The nose of a toy drone needs a panel that lets two amber lamps show and carries their circuit board. Heights are in mm from the belly's rim, depths from the cover's front edge.
- Opening in the cover: 28.1 wide at the rim, 27.3 at 6.4 up, 20.9 at the top, 9.15 up.
- The cover has a groove on each side, from 1.9 to 3.1 deep, reaching 14.5 from the middle and 6.2 up. The belly's cheeks rise to 1.4 up just outside the grooves; between them its rim, from 0.5 to 1.6 deep, closes the opening from below.
- Lamps: 3 mm round, 9.8 to each side, 3.7 up; tips 0.45 ahead of the front edge.
- Lamp board: 25 x 6.4 x 0.8, front face 4.7 deep, held by one 1.4 x 4 screw in the middle, 4.3 up.
- It must glow round the lamps and stand knocks at the nose.
- Make 100,000 a year.

To glow and to stand knocks, the panel is translucent PC, injection moulded. It draws front to back, so the lattice and the rear features need no side cores.

The face is 1.7 mm thick and stands 0.4 mm ahead of the cover. Diamond pockets 0.55 mm deep give it a grille's look without holes that let in dirt. Plain rings are left round the two 3.2 mm lamp holes, and the lamp tips end level with the face.

A 1.2 mm wall runs back from the outline and ends in two side flanges, 1 mm thick. They slide up the cover's grooves, and the belly's rim then traps the panel by its lower edge, so the panel needs no screw of its own.

A central boss 3.4 mm across reaches back to the lamp board. Its pilot hole is 3.7 mm deep for 3.2 mm of screw, and stops 1.4 mm short of the front plane.

CAD program (FreeCAD, mm):

```python
"""Grille. The belly's rim is at z = 24, the cover's front edge at y = -50.3; the face looks to -y."""

import math

import FreeCAD as App
import Part
from FreeCAD import Vector

WALL = 1.0
DRAFT = 1.0
PLAY = 0.1
SCREW_L = 4.0
TIP_ROOM = 0.5  # of a blind pilot hole beyond the screw
PILOT = 1.1
BOSS = 3.0
SEAM = 24.0
CHEEK_Z = 25.4  # where the top shell's cheeks meet the belly
GRILLE_PLAN, GRILLE_FACE, GRILLE_T = [(13.9, SEAM), (13.5, 30.3), (10.4, 33)], -50.7, 1.7
DIAMOND_PITCH, DIAMOND, DIAMOND_DEPTH, GRILLE_RIM = (4.3, 2.7), (3.1, 1.9), 0.55, 0.6
FLANGE_HALF, FLANGE_Y, FLANGE_TOP, GRILLE_WALL = 14.4, -48.3, 30.0, 1.2
LAMP_X = 9.8
LAMP_Z = 27.7
LAMP_D = 3.0
LAMP_BOARD_Y = -45.6
LAMP_BOARD_Z = 28.3
BOARD_T = 0.8


def both_sides(half):
    """A whole outline from its +x half."""
    return [*half, *((-p[0], *p[1:]) for p in reversed(half))]


def inset(outline, by):
    """An anticlockwise outline with its edges moved inward."""
    lines = []
    for p, q in zip(outline, outline[1:] + outline[:1]):
        n = Vector(p[1] - q[1], q[0] - p[0], 0).normalize()
        lines.append((n.x, n.y, n.x * p[0] + n.y * p[1] + by))
    return [((c * e - b * f) / (a * e - b * d), (a * f - c * d) / (a * e - b * d))
            for (a, b, c), (d, e, f) in zip(lines[-1:] + lines, lines)]


def prism(points, y0, y1):
    """An outline in x and z, extruded from y0 to y1."""
    corners = [Vector(x, y0, z) for x, z in points]
    return Part.Face(Part.makePolygon(corners + corners[:1])).extrude(Vector(0, y1 - y0, 0))


def rod(radius, x, z, y0, y1):
    """A cylinder along y."""
    return Part.makeCylinder(radius, y1 - y0, Vector(x, y0, z), Vector(0, 1, 0))


outline, lamps = both_sides(GRILLE_PLAN), [(s * LAMP_X, LAMP_Z) for s in (1, -1)]
back = GRILLE_FACE + GRILLE_T

plate = prism(outline, GRILLE_FACE, back)
wall_end = FLANGE_Y + WALL
wall = prism(outline, back, wall_end).cut(prism(inset(outline, GRILLE_WALL), back, wall_end))
flanges = [Part.makeBox(1.2, WALL, FLANGE_TOP - CHEEK_Z - PLAY, Vector(x, FLANGE_Y, CHEEK_Z + PLAY))
           for x in (FLANGE_HALF - 1.2, -FLANGE_HALF)]
boss_l = LAMP_BOARD_Y - back
boss_r = BOSS / 2 + 0.2
boss = Part.makeCone(boss_r, boss_r - boss_l * math.tan(math.radians(DRAFT)), boss_l,
                     Vector(0, back, LAMP_BOARD_Z), Vector(0, 1, 0))
grille = plate.multiFuse([wall, *flanges, boss]).removeSplitter()

pilot_l = SCREW_L - BOARD_T + TIP_ROOM
grille = grille.cut(rod(PILOT / 2, 0, LAMP_BOARD_Z, LAMP_BOARD_Y - pilot_l, LAMP_BOARD_Y))

floor = GRILLE_FACE + DIAMOND_DEPTH
diamonds = []
for shift in (0, 0.5):
    for i in range(-4, 5):
        for j in range(-2, 3):
            x = (i + shift) * DIAMOND_PITCH[0]
            z = LAMP_Z + (j + shift) * DIAMOND_PITCH[1]
            diamonds.append(prism([(x + DIAMOND[0] / 2, z), (x, z + DIAMOND[1] / 2),
                                   (x - DIAMOND[0] / 2, z), (x, z - DIAMOND[1] / 2)], GRILLE_FACE, floor))
field = prism(inset(outline, GRILLE_RIM), GRILLE_FACE, floor)
for x, z in lamps:
    field = field.cut(rod(LAMP_D / 2 + 0.55, x, z, GRILLE_FACE, floor))
pockets = [s for d in diamonds for s in d.common(field).Solids if s.Volume >= 0.6 * DIAMOND_DEPTH]
grille = grille.cut(Part.makeCompound(pockets))

for x, z in lamps:
    grille = grille.cut(rod(LAMP_D / 2 + PLAY, x, z, GRILLE_FACE, back))

result = grille.removeSplitter()
Part.show(result)
```
